A 5 g camera hangs under a toy quadcopter and must come on and off without opening the aircraft. This is the upper half of its housing.

Datum: belly underside z = 0, lens front y = 0 toward the tail, centreline x = 0; mm.

- Belly skin: 1 thick, free above. At x = ±7.4 it has windows 3.4 wide, from y = 6.4 to 18.7 and from 26.5 to 28.8.
- The camera is offered up and slid toward the tail by about 10.
- Lower half of the housing: meets this one at z = −4.9, outline 22.4 × 34. Its 1.4 mm screws come up at (±7.6, 9.5), and its locating ribs reach 1.5 above the joint.
- Lens: 4.4 barrel on a 6.5 square block, axis at z = −4.9.
- Circuit board: 17.6 × 19, centred at y = 22.1, top face z = −5.0.
- Three 0.6 leads leave on the −x side at y = 26.
- No rattle in flight; 1 m falls. 100,000 a year.

Sliding on needs hooks that go up through the front windows and lie on the belly's inner face. Two are moulded in, 3.2 mm wide, with leaves 10 mm long. ABS is springy enough, and the mould's core reaches through two openings to form their undersides.

Each leaf's heel is shaped 0.2 mm lower than the belly's face, so it stays pressed. It draws four small pads, 0.3 mm high, up against the belly, which stops the housing rattling there. All four stand at x = ±4, clear of the windows. In line with the hooks, the rear two would pass over the rear windows on the way: 2.2 mm across, they could drop into openings 2.3 mm long and catch about 3 mm short of home.

A 0.6 mm barb drops into the rear window and holds the camera there. Sliding on lifts it by 0.8 mm over the 7.9 mm of leaf beyond its root's radius. At a mean thickness of 1.0 mm that is 1.5 × 1.0 × 0.8/7.9² = 1.9% strain, acceptable for a part fitted now and then only if the leaf's root is rounded. A sharp corner under the root, on the side that is stretched, may crack, so it has a radius of 0.5 mm. Between root and heel the leaf runs 0.5 mm above the belly's inner face, which keeps that radius clear of the window's edge; at 0.1 mm it would cut 0.07 mm into it. Holding in a fall is to be tested.

Walls are 1.1 mm. Ribs hold the lens block, pads stop 0.1 mm above the board, and a notch at the joint takes the leads. The 0.1 mm over the board, and as much round the lens block, would let both rattle in flight, so each is held by a dab of neutral-cure silicone, which stays elastic and doesn't corrode the contacts. It goes on before the housing is closed, clear of the lens, and cures in about a day.

The part in FreeCAD (millimetres):

```python
"""Camera top. The origin is the aircraft's: the belly's underside is at z = -5 and the lens front at y = -49."""

import math
import FreeCAD as App
import Part
from FreeCAD import Vector

WALL = 1.0
BOSS_DRAFT = 1
PLAY = 0.1
BELLY = -5
FLOOR = BELLY + WALL
LEAD_D = 0.6
PILOT = 1.1
BOSS_D = 3.1
CAMERA_HALF_WIDTH, CAMERA_FRONT = 11.2, -49
CAMERA_REAR = -15
CAMERA_TOP, CAMERA_BOTTOM = BELLY - 0.3, -14.5
CAMERA_SEAM = (CAMERA_TOP + CAMERA_BOTTOM) / 2
CAMERA_CORNER, CAMERA_ROUND = 7, 2.8
CAMERA_WALL = 1.1
LENS_D, LENS_BLOCK, LENS_BACK = 4.4, 6.5, CAMERA_FRONT + 6.4
CAMERA_SCREWS = [(-7.6, -39.5), (7.6, -39.5)]
CAMERA_BOARD_SIZE, CAMERA_BOARD_Y, CAMERA_BOARD_Z = (17.6, 19, 0.8), -26.9, CAMERA_SEAM - 0.9
CAMERA_LEAD_Y = -23
CAMERA_PADS = [(-4, -45), (4, -45), (-4, -18), (4, -18)]  # they slide past the belly's windows, not over them
HOOKS_X, HOOK_Y, HOOK_WIDTH, HOOK_POST, HOOK_REACH = (-7.4, 7.4), -32, 3.2, 1.6, 10
HOOK_PRELOAD, HOOK_BARB, BARB_BACK, BARB_LEAD = 0.2, 0.6, 55, 30
HOOK_ROUND = 0.5  # under the leaf's root; the leaf lies as far above the belly's floor, so that it clears the window's edge
HOOK_TIP = HOOK_Y + HOOK_POST + HOOK_REACH
BARB_Y = HOOK_TIP - 2  # where its back meets the edge of its window
ARC_MIDDLE = 1 - math.sqrt(0.5)  # from a square corner to the middle of its rounding, along each side, per radius


def slope(angle):
    return math.tan(math.radians(angle))


def post(d, z0, z1, draft=BOSS_DRAFT, x=0, y=0):
    """A round boss or core pin of diameter d at z0, which narrows toward z1."""
    height, base = abs(z1 - z0), Vector(x, y, min(z0, z1))
    if not draft:
        return Part.makeCylinder(d / 2, height, base)
    r0, r1 = d / 2, d / 2 - height * slope(draft)
    if z1 < z0:
        r0, r1 = r1, r0
    return Part.makeCone(r0, r1, height, base)


def oblong(x0, x1, y0, y1, z):
    return Part.makePolygon([Vector(x0, y0, z), Vector(x1, y0, z), Vector(x1, y1, z), Vector(x0, y1, z), Vector(x0, y0, z)])


def pad(x0, x1, y0, y1, z0, z1, draft=0):
    """A rib, pad or pocket with that rectangle at z0."""
    x0, x1 = min(x0, x1), max(x0, x1)
    height = abs(z1 - z0)
    if not draft:
        return Part.makeBox(x1 - x0, y1 - y0, height, Vector(x0, y0, min(z0, z1)))
    inset = height * slope(draft)
    return Part.makeLoft([oblong(x0, x1, y0, y1, z0), oblong(x0 + inset, x1 - inset, y0 + inset, y1 - inset, z1)], True, True)


def camera_plan(inset, z):
    x, front, rear = CAMERA_HALF_WIDTH - inset, CAMERA_FRONT + inset, CAMERA_REAR - inset
    r0, r1 = CAMERA_CORNER - inset, 3.5 - inset
    m0, m1 = r0 * ARC_MIDDLE, r1 * ARC_MIDDLE
    a, b = Vector(r0 - x, front, z), Vector(x - r0, front, z)
    c, d = Vector(x, front + r0, z), Vector(x, rear - r1, z)
    e, f = Vector(x - r1, rear, z), Vector(r1 - x, rear, z)
    g, h = Vector(-x, rear - r1, z), Vector(-x, front + r0, z)
    outline = [
        Part.LineSegment(a, b),
        Part.Arc(b, Vector(x - m0, front + m0, z), c),
        Part.LineSegment(c, d),
        Part.Arc(d, Vector(x - m1, rear - m1, z), e),
        Part.LineSegment(e, f),
        Part.Arc(f, Vector(m1 - x, rear - m1, z), g),
        Part.LineSegment(g, h),
        Part.Arc(h, Vector(m0 - x, front + m0, z), a),
    ]
    return Part.Wire([part.toShape() for part in outline])


def camera_skin(inset, way):
    """The half above (1) or below (-1) the housing's seam."""
    z0 = CAMERA_SEAM - way * inset
    z1 = (CAMERA_TOP if way > 0 else CAMERA_BOTTOM) - way * inset
    skin = Part.makeLoft([camera_plan(inset, z0), camera_plan(inset + abs(z1 - z0) * slope(2), z1)], True, True)
    rim = [e for e in skin.Edges if abs(e.CenterOfMass.z - z1) < 0.01]
    return skin.makeFillet((1.4 if way > 0 else CAMERA_ROUND) - inset, rim)


def camera_ports():
    """The hole for the lens, which the seam cuts in half, and the notch in which the halves grip the leads."""
    return [
        Part.makeCylinder(LENS_D / 2 + PLAY, 7, Vector(0, CAMERA_FRONT - 3.5, CAMERA_SEAM), Vector(0, 1, 0)),
        pad(-CAMERA_HALF_WIDTH - 1, -CAMERA_HALF_WIDTH + 2, CAMERA_LEAD_Y - 1.2, CAMERA_LEAD_Y + 1.2, CAMERA_SEAM, CAMERA_SEAM + LEAD_D),
    ]


def camera_seats(way, board_face):
    """Ribs round the lens block and pads at the board's sides. A dab of elastic glue takes up the play at each."""
    wall, lens = (CAMERA_TOP if way > 0 else CAMERA_BOTTOM) - way * CAMERA_WALL / 2, LENS_BLOCK / 2 + PLAY
    seats = pad(-lens - CAMERA_WALL, lens + CAMERA_WALL, CAMERA_FRONT, LENS_BACK + PLAY + CAMERA_WALL, wall, CAMERA_SEAM + way * 1.2)
    seats = seats.cut(pad(-lens, lens, LENS_BACK - 3.5, LENS_BACK + PLAY, CAMERA_SEAM, CAMERA_SEAM + way * lens))
    ribs = []
    for side in (-1, 1):
        for y in (CAMERA_BOARD_Y - 7, CAMERA_BOARD_Y + 8):
            ribs.append(pad(side * 7, side * (CAMERA_HALF_WIDTH - 0.7), y - 0.6, y + 0.6, wall, board_face, 0.6))
    return seats.multiFuse(ribs).common(camera_skin(CAMERA_WALL / 2, way))


def hook_windows():
    """The openings through which the hooks' undersides are formed."""
    return [pad(x - HOOK_WIDTH / 2 - 0.4, x + HOOK_WIDTH / 2 + 0.4, HOOK_Y + HOOK_POST, HOOK_Y + HOOK_POST + HOOK_REACH + 0.4, CAMERA_TOP - CAMERA_WALL - 0.5, CAMERA_TOP) for x in HOOKS_X]


def hook_outline(x):
    """A leaf whose heel presses on the belly's floor, and whose barb drops into a window there."""
    root, under, heel, barb = HOOK_Y + HOOK_POST, FLOOR + HOOK_ROUND, FLOOR - HOOK_PRELOAD, FLOOR - HOOK_PRELOAD - HOOK_BARB
    crest = BARB_Y + HOOK_BARB / slope(BARB_BACK)
    points = [Vector(x, y, z) for y, z in [
        (root + HOOK_ROUND, under), (BARB_Y - 2, under), (BARB_Y - 0.8, heel), (BARB_Y, heel), (crest, barb),
        (HOOK_TIP, barb + (HOOK_TIP - crest) * slope(BARB_LEAD)), (HOOK_TIP, under + 0.7), (HOOK_Y + 0.5, under + 1.2), (HOOK_Y, under + 0.7),
        (HOOK_Y, CAMERA_TOP), (root, CAMERA_TOP), (root, under - HOOK_ROUND)]]
    middle = Vector(x, root + HOOK_ROUND * ARC_MIDDLE, under - HOOK_ROUND * ARC_MIDDLE)
    rounding = Part.Arc(points[-1], middle, points[0]).toShape()  # the root's underside, which is stretched when the barb lifts
    return Part.Wire(Part.makePolygon(points).Edges + [rounding])


def make_camera_top():
    top = camera_skin(0, 1).cut(camera_skin(CAMERA_WALL, 1))
    seats = camera_seats(1, CAMERA_BOARD_Z + CAMERA_BOARD_SIZE[2] + PLAY)
    bosses = [post(BOSS_D + 0.1, CAMERA_TOP - CAMERA_WALL / 2, CAMERA_SEAM, BOSS_DRAFT, x, y) for x, y in CAMERA_SCREWS]
    pads = [post(2.4, CAMERA_TOP, BELLY, 20, x, y) for x, y in CAMERA_PADS]  # the hooks draw them against the belly
    top = top.multiFuse([seats, *bosses, *pads]).removeSplitter()
    top = top.cut([*camera_ports(), *hook_windows(), *[post(PILOT, CAMERA_SEAM, CAMERA_TOP, 0, x, y) for x, y in CAMERA_SCREWS]])
    hooks = [Part.Face(hook_outline(x - HOOK_WIDTH / 2)).extrude(Vector(HOOK_WIDTH, 0, 0)) for x in HOOKS_X]
    return top.multiFuse(hooks).removeSplitter()


result = make_camera_top()
Part.show(result)
```
